This part does the scrubbing on the left half of a pool robot's front brush. It turns at 110 rpm in both directions, always wet, in chlorinated water.

Measure outward from the robot's middle plane, along the brush axis. A rigid core runs from 6.5 to 135 mm. It's 36 mm across at its ends and 37.3 mm in the middle, with two opposite keys up to 3.4 mm wide that stand 0.7 mm proud. A fixed plate reaches out to 1.5 mm from the middle plane, and a flange 46 mm across starts at 140.3 mm. A plug pushed into the core's inner end has a collar 39.4 mm across, from 4.5 to 6.5 mm; it comes out before the sleeve does.

The pool floor lies 39.9 mm from the axis and the hood over the brush 43 mm. The brush should touch the floor lightly along its whole width and leave no unswept lines. A jam can put 1.8 N m on it. Owners replace it when worn, so it has to come off the core. 30,000 a year.

I mould tube and fins as one piece in EPDM, which stands chlorine. The 35 mm bore is smaller than the core, so the sleeve stretches by 3 to 7% and grips without glue. Two keyways take the jam: 1.8 N m is about 48 N a key, or 0.5 MPa on its flank.

Twenty rows of fins, 1.5 mm thick, reach a radius of 40.2 mm. The stretch adds 0.4 to 1 mm, so the tips press about 1 mm into the floor and bend, still clear of the hood.

Each row is split into fins about 36 mm long with 10.3 mm gaps. The gaps shift from row to row, by one full spacing per turn; in line, they would each leave an unswept stripe. Shifted, they still leave slanting ones: the robot travels 108 mm per turn of the brush, so the rows land 5.4 mm apart, and each fin wipes about 10 mm of floor. Where a gap passes, four or five rows running miss, and a stripe about 8 mm wide stays. The fins overhang the tube, from 2.3 to 139.5 mm, to sweep close to the plate and the flange. Between this half and the right one, a line about 5.5 mm wide still stays unswept, for no fin can cross the fixed plate. So the brush alone misses that need, and I ask the designer of the robot's control program for a second pass along every lane, 70 mm to the side. Each pass then sweeps the other's line with the middle of one brush half, even if the robot strays 60 mm either way, but its own slanting stripes leave about 19 mm of that line in every 108. It also sweeps the other's slanting stripes, except where stripes of both passes meet. So patches stay even then, and the need isn't fully met. Without that second pass the line stays, and so do the stripes.

The mould opens in four slides, and the fins flex out of them.

The model, in FreeCAD:

```python
"""Left brush sleeve."""

import FreeCAD as App
import Part
from FreeCAD import Vector

BRUSH_TEETH = 20
RING_TEETH = 74
BRUSH_ANGLE = 228
BRUSH_R, SLEEVE_R, CORE_R = 40.2, 21, 18  # as moulded, with straight fins; fitted, they reach about 1 into the pool floor and bend on it
SLEEVE_BORE = 35  # moulded smaller than the core, and stretched over it
FIN_ROWS, FIN_T, FIN_GAP, FIN_LEAD, FIN_GAP_X = 20, 1.5, 10.3, 46.6, 26.5
FIN_X, CORE_X = (2.3, 139.5), (6.5, 135)
KEYWAY = 2

BRUSH_TURN = BRUSH_ANGLE - BRUSH_ANGLE % (360 / RING_TEETH) * RING_TEETH / BRUSH_TEETH


def right_sleeve():
    fins = []
    for row in range(FIN_ROWS):
        angle = row * 360 / FIN_ROWS
        gap = (FIN_GAP_X + FIN_LEAD * (162 - angle) / 360) % FIN_LEAD
        for k in range(-1, 3):
            start, end = max(gap + k * FIN_LEAD + FIN_GAP / 2, FIN_X[0]), min(gap + (k + 1) * FIN_LEAD - FIN_GAP / 2, FIN_X[1])
            if min(end, CORE_X[1]) - max(start, CORE_X[0]) > 3:
                blade = Part.makeBox(BRUSH_R - SLEEVE_R + 1, FIN_T, end - start, Vector(SLEEVE_R - 1, -FIN_T / 2, start))
                tips = [e for e in blade.Edges if abs(e.CenterOfMass.x - BRUSH_R) < 1e-6 and abs(e.Length - FIN_T) < 1e-6]
                blade = blade.makeFillet(2, tips)
                fins.append(blade.rotated(Vector(0, 0, 0), Vector(0, 0, 1), angle - BRUSH_TURN))
    length = CORE_X[1] - CORE_X[0]
    base = Vector(0, 0, CORE_X[0])
    sleeve = Part.makeCylinder(SLEEVE_R, length, base).multiFuse(fins).removeSplitter()
    bore = Part.makeCylinder(SLEEVE_BORE / 2, length, base)
    keyway = Part.makeBox(2 * (CORE_R + KEYWAY), 3.6, length, Vector(-CORE_R - KEYWAY, -1.8, CORE_X[0]))
    return sleeve.cut(bore).cut(keyway).removeSplitter()


result = right_sleeve().mirror(Vector(0, 0, 0), Vector(0, 1, 0))
Part.show(result)
```
